This pin is the last stop for the turning axis of a palletizing robot. It hangs from a cast iron lug on the turntable, 262 mm from the axis, and meets a fixed rubber buffer at either end of travel.

Measure from the mouth of its socket. The socket is Ø36 and 43 mm deep upward. An M10x30 screw comes through the socket's floor from above and reaches 19 mm into it. The buffer is Ø40 and 20 mm thick, its centre 50 mm below the mouth, and it pushes sideways. The steel block behind it reaches up to 20 mm below the mouth. Below the mouth there is 140 mm of free height.

The motor can press with 4,900 N m at the axis, and the pin should survive that. A runaway at full speed brings 2 kJ; then the pin may be spoilt, but the lug may not, and a fitter must be able to change the pin. 200 a year, indoors.

The pin is the fuse, so it must bend a long way without breaking. I turn it from quenched and tempered C45 bar, then blacken it.

The motor presses with 4,900 / 0.262 = 18.7 kN. At Ø36 that gives 18,700 x 50 / 4,580 = 204 MPa at the mouth, well inside the elastic range. A full plastic hinge needs 36³/6 x 430 / 50 = 67 kN, taking 430 MPa yield. A runaway motor still pushes with 18.7 kN, so on the buffer alone 2 kJ would be used up in 2 kJ / (67 - 18.7) kN = 41 mm of travel. Before that the bent pin leans on the top edge of the steel block, 20 mm below the mouth, where the hinge takes about 67 x 50 / 20 = 167 kN. That is an estimate still to be tested, and the test must show that the lug stays sound under that force.

The pin is 106 mm long: 43 in the socket and 63 below it, which carries it past the buffer's centre. It is 0.04 mm under the bore, so it slides in. The M10 thread in its upper end stops 21 mm above the mouth and the point of its drilled hole about 16 mm above it, which leaves the bending section solid. Both ends have a 1 mm chamfer.

CAD program (FreeCAD, mm):

```python
"""Stop pin, upright as it hangs: its lower end is at z = 0, the mouth of its socket at z = 63, the threaded end at z = 106.
STOP_PIN_LENGTH and STOP_PIN_SEAT meet at the turntable's machined underside, 3 mm above the mouth."""

import math
import FreeCAD as App
import Part
from FreeCAD import Vector

PLAY = 0.04
PITCH = {3: 0.5, 4: 0.7, 5: 0.8, 6: 1, 8: 1.25, 10: 1.5, 12: 1.75, 16: 2, 20: 2.5}
CORE = {3: 2.5, 4: 3.3, 5: 4.2, 6: 5, 8: 6.8, 10: 8.5, 12: 10.2, 16: 14}
STOP_PIN_D = 36
STOP_PIN_LENGTH = 66
STOP_PIN_SEAT = 40


def tapped(z, size, grip):
    """Blind thread, down from z, for a screw that goes in by grip."""
    thread = grip + 2 * PITCH[size]
    depth = thread + 2 * PITCH[size]
    tip = CORE[size] / 2
    point = tip / math.tan(math.radians(140 / 2))
    hole = Part.makeCylinder(size / 2, thread, Vector(0, 0, z - thread))
    drill = Part.makeCylinder(tip, depth, Vector(0, 0, z - depth))
    drill_point = Part.makeCone(0, tip, point, Vector(0, 0, z - depth - point))
    return hole.multiFuse([drill, drill_point]).removeSplitter()


length = STOP_PIN_LENGTH + STOP_PIN_SEAT
blank = Part.makeCylinder((STOP_PIN_D - PLAY) / 2, length)
blank = blank.makeChamfer(1, [e for e in blank.Edges if isinstance(e.Curve, Part.Circle)])

screw = tapped(length, 10, 19)

result = blank.cut(screw).removeSplitter()
Part.show(result)
```
